- The upper rear member of a welded steel cabinet frame. It carries the rear ends of two beams from which a robot arm hangs.
- Datum: the middle of its top face.
- It is welded between corner members whose facing sides are 555 mm to the left and right, 45 mm deep and 95 mm high from the datum level down.
- The beams are 40 mm wide, lie on the front 30 mm of the top face, are welded to it, and are centred 160 mm to either side.
- With the arm accelerating, each beam pushes up or down with up to 150 N. The member may give 0.1 mm at most, since the arm places vials in close-fitting wells.
- Ceiling sheets are held on the centreline by M5 screws at -470, -250, +250 and +470 mm.
- Indoors, with solvent vapour. One per cabinet, 20 a year.

Stiffness decides here, not strength. I take a rectangular tube of S235, 45 x 95 x 2 mm and 1,110 mm long. This is not a usual stock size, so it is made from two channels, folded from 2 mm sheet and welded together along the middle of the 95 mm sides. The seams are ground flush, and the tube is drilled. It fills the height of its neighbours, so the welds run round a full joint.

Its second moment of area is about 625,000 mm⁴. With 150 N at both beams, 395 mm from the ends, and no help from the welds, the middle sinks by 0.06 mm. The stress is about 5 MPa. A 45 mm square tube of the same wall is six times softer and would sink by 0.35 mm, which fails.

The 2 mm wall is too thin to tap for M5. The top face therefore has four 7.1 mm holes for rivet nuts, set after coating. The tube is powder-coated with the welded frame.

CAD program (CadQuery, mm):

```python
"""Rear lintel. The origin is the centre of the tube, 47.5 mm below the middle of its top face; x runs along the tube and z up."""

import cadquery as cq

WIDTH = 1200
TUBE, TUBE_WALL, TUBE_CORNER = 45, 2, 3
BAND = 95  # height of the hood's rails
OUT_X = WIDTH / 2
IN_X = OUT_X - TUBE
LINER_SCREWS = (-470, -250, 250, 470)
RIVET_BODY = 7.1

w = TUBE
h = BAND
length = 2 * IN_X

bore = (
    cq.Workplane("XY")
    .box(length, w - 2 * TUBE_WALL, h - 2 * TUBE_WALL)
    .edges("|X")
    .fillet(TUBE_CORNER - TUBE_WALL)
)

result = (
    cq.Workplane("XY")
    .box(length, w, h)
    .edges("|X")
    .fillet(TUBE_CORNER)
    .cut(bore)
    .faces(">Z")
    .workplane(origin=(0, 0, h / 2))
    .pushPoints([(x, 0) for x in LINER_SCREWS])
    .hole(RIVET_BODY, TUBE_WALL)
)
```
